A small rocket-shaped aircraft needs a removable pointed nose that also houses its satellite receiver. Three are needed a year.

Positions count from the front edge of the body tube and from its axis.

- The tube is 68 mm outside and 66.4 mm inside. It has three 3.4 mm holes, 8 mm behind the edge: one at the crown, the others 120° either side. Inside it, the ring of a bulkhead begins 17.5 mm behind the edge.
- The receiver, 25 x 25 x 8 mm and 14 g, lies level on a 2 mm foam pad, centred 52 mm ahead of the edge. Its aerial looks up through the nose.
- Plugs and leads from the tube need the first 15 mm ahead of the edge.
- The nose may reach 130 mm ahead of the edge.
- Air speed is up to 20 m/s, with 3 g in manoeuvres. Use is outdoors, at 0 to 35 °C.
- The nose comes off often, with a hand tool.

Air load is under 1 N (245 Pa on 0.0036 m²), so handling and fit decide this piece. I sinter it in PA12: radio passes through, no mould is needed, and powder leaves by the open rear. It is a 109 mm ogive with a wall of about 1 mm, which thins to 0.75 mm some 22 mm ahead of the edge.

A 16 mm spigot, 66 mm across, enters the tube with 0.2 mm a side. Twelve slits of 0.8 mm part it into fingers. They give in a tight tube, and the three that carry screws are drawn out against a wide one. Those three have 8 mm bosses bored 4 mm for M3 heat-set inserts, since threads cut in nylon would wear with frequent removal.

The receiver's shelf is 1 mm thick and 30 mm long, and is printed in one with the shell. It lies 4 mm below the axis, where the nose is wide enough for the square module, and stops well ahead of the leads.

The model, in CadQuery:

```python
"""Nose cone. The origin is on the axis, 110 mm ahead of the tube's front edge; y runs aft, z up."""

from math import cos, radians, sin
import cadquery as cq

SLIP = 0.2  # room a side in printed slip joints and bond lines
LEAD_IN = 0.5
INSERT_D = 4
BOSS_D = 8
BODY_R, BODY_WALL = 34, 0.8
BORE_R = BODY_R - BODY_WALL
SPIGOT_R, SPIGOT_L, SHELL = BORE_R - SLIP, 16, 1
NOSE_L, NOSE_TIP_R, NOSE_CURVE = 110, 4, [(23, 35), (BODY_R, 80)]  # Bezier points of the ogive: radius, station
NOSE_SCREWS = [(NOSE_L + SPIGOT_L / 2, angle) for angle in (90, 210, 330)]  # station, angle up from +x
BOSS_FLOOR_R = 27
RING_WALL = 1.4
FINGER_SLIT = 0.8
GPS_Y = 58
SHELF_Z = -4
SHELF_L = 30


def radial(y, angle, r):
    """A place round the fuselage axis: its z points outward, its x aft."""
    out = cq.Vector(cos(radians(angle)), 0, sin(radians(angle)))
    return cq.Plane(origin=out * r + cq.Vector(0, y, 0), xDir=(0, 1, 0), normal=out)


def screw_bosses(body, screws, origin):
    """Bosses inside a spigot, bored for heat-set inserts."""
    places = [radial(y - origin, angle, BOSS_FLOOR_R) for y, angle in screws]
    for place in places:
        body = body.union(cq.Workplane(place).circle(BOSS_D / 2).extrude(SPIGOT_R - BOSS_FLOOR_R - 0.5))
    for place in places:
        body = body.cut(cq.Workplane(place).circle(INSERT_D / 2).extrude(BODY_R - BOSS_FLOOR_R))
    return body


def finger_slits(body, y0, y1, angles):
    """Parts a spigot into fingers, which give to a tight tube and are drawn out to a wide one by their screws."""
    for angle in angles:
        place = radial((y0 + y1) / 2, angle, SPIGOT_R)
        body = body.cut(cq.Workplane(place).box(y1 - y0, FINGER_SLIT, 2 * RING_WALL + 0.4))
    return body


nose = (
    cq.Workplane("XY")
    .bezier([(0, 1), (NOSE_TIP_R, 1), *NOSE_CURVE, (BODY_R, NOSE_L)])
    .lineTo(SPIGOT_R, NOSE_L)
    .lineTo(SPIGOT_R, NOSE_L + SPIGOT_L - LEAD_IN)
    .lineTo(SPIGOT_R - LEAD_IN / 2, NOSE_L + SPIGOT_L)
    .lineTo(SPIGOT_R - SHELL, NOSE_L + SPIGOT_L)
    .lineTo(SPIGOT_R - SHELL, NOSE_L - 2)
    .lineTo(BODY_R - SHELL, NOSE_L - 4)
    .bezier([
        (BODY_R - SHELL, NOSE_L - 4),
        *[(r - SHELL - 0.1, y) for r, y in NOSE_CURVE[::-1]],
        (NOSE_TIP_R - SHELL, 3),
        (0, 3),
    ])
    .close()
    .revolve(360, (0, 0, 0), (0, 1, 0))
)

# shelf for the satellite receiver
shelf = cq.Workplane("XY", origin=(0, GPS_Y, SHELF_Z)).rect(2 * BODY_R, SHELF_L).extrude(-SHELL)
ogive = (
    cq.Workplane("XY")
    .bezier([(0, 2), (NOSE_TIP_R, 2), *[(r - SHELL / 2, y) for r, y in NOSE_CURVE], (BODY_R - SHELL / 2, NOSE_L)])
    .lineTo(0, NOSE_L)
    .close()
    .revolve(360, (0, 0, 0), (0, 1, 0))
)
nose = nose.union(shelf.intersect(ogive))

nose = screw_bosses(nose, NOSE_SCREWS, 0)
nose = finger_slits(nose, NOSE_L + 2, NOSE_L + SPIGOT_L, range(15, 360, 30))

result = nose
```
